- Shelf for the side contacts, closing stop and guide horn at the top of an outdoor fuse cutout.
- Datum: the insulator's upper end face and axis. "Inside" means toward the insulator's middle.
- Arm: its inner face lies in the end-face plane, 40 mm wide, with M8 bolts at 166 and 187 mm from the axis. Hood walls stand beside it, 43 mm apart.
- Side contacts and stop: seated 219 mm from the axis, on two M5 screws 34 mm inside and 6 mm either side of the middle.
- Horn: 6 mm rod lying crosswise, its centre 63 mm inside and 217 mm from the axis.
- Contact leaf: slants overhead from 10 mm outside, at 204 mm from the axis, to 15 mm inside, at 246 mm. It moves in use.
- Load: closing blow of 300 N toward the axis, 54 mm inside.
- 3,000 a year; rain and frost.

The blow lands 54 mm from the arm and tries to peel the bracket off it. The worst section is across the upper M8 hole, where 31 mm of the 40 mm width remains. With 4 mm plate that gives 300 N × 52 mm / 82.7 mm³ = 189 MPa, about half of S355's yield. With 3 mm it would be 339 of 355 MPa, too close for a part that gets slammed.

The plate leaves the arm in two 45 degree bends instead of one square corner. The contact leaf slants just above, and this keeps about 8 mm clear of it; a square corner would leave some 3 mm. Inside radii are 4 mm, one thickness.

The 40 mm width fits between the hood's walls with 1.5 mm each side. The shelf ends 60 mm inside the end face, so the horn's rod lies against its edge for welding. M8 holes are 9 mm, which lets the jaw be lined up on the closed tube.

Laser and brake need no special tools, and bracket and horn are galvanised together.

The model, in build123d:

```python
"""Jaw bracket."""

from build123d import *

CLEAR = {3: 3.1, 5: 5.5, 8: 9}
ARM_W = 40
ARM_HOLES = (166, 187)
HOOD_Z = (156, 291)
BRACKET_T, BRACKET_KNEE, SHELF_Z, SHELF_END = 4, 203, 219, -60
JAW_X = -34
JAW_SCREW_Y = 6


def beside(points, gap):
    """The corners of a line that runs that far to the left of another."""
    left = [(Vector(b) - Vector(a)).normalized().rotate(Axis.Z, 90) for a, b in zip(points, points[1:])]
    return [Vector(p) + (a + b) * gap / (1 + a.dot(b)) for p, a, b in zip(points, [left[0], *left], [*left, left[-1]])]


def strip(plane, points, thickness, radius, width):
    """Sheet bent along a centre line, with that inside radius."""
    left, right = beside(points, thickness / 2), beside(points, -thickness / 2)
    with BuildPart() as sheet:
        with BuildSketch(plane) as section:
            Polygon(*right, *reversed(left), align=None)
            for i in range(1, len(points) - 1):
                turns_left = (left[i] - left[i - 1]).cross(left[i + 1] - left[i]).Z > 0
                for corner, inside in ((left[i], turns_left), (right[i], not turns_left)):
                    fillet(section.vertices().sort_by_distance(corner)[0], radius if inside else radius + thickness)
        extrude(amount=width / 2, both=True)
    return sheet.part


x, z = -BRACKET_T / 2, SHELF_Z - BRACKET_T / 2
with BuildPart() as bracket:
    add(strip(Plane.XZ, [(x, HOOD_Z[0] - 1), (x, BRACKET_KNEE), (x - z + BRACKET_KNEE, z), (SHELF_END, z)], BRACKET_T, BRACKET_T, ARM_W))
    with Locations(Plane.YZ), Locations([(0, height) for height in ARM_HOLES]):
        Hole(CLEAR[8] / 2)
    with Locations((JAW_X, 0, z)), GridLocations(0, 2 * JAW_SCREW_Y, 1, 2):
        Hole(CLEAR[5] / 2)

result = bracket.part
```
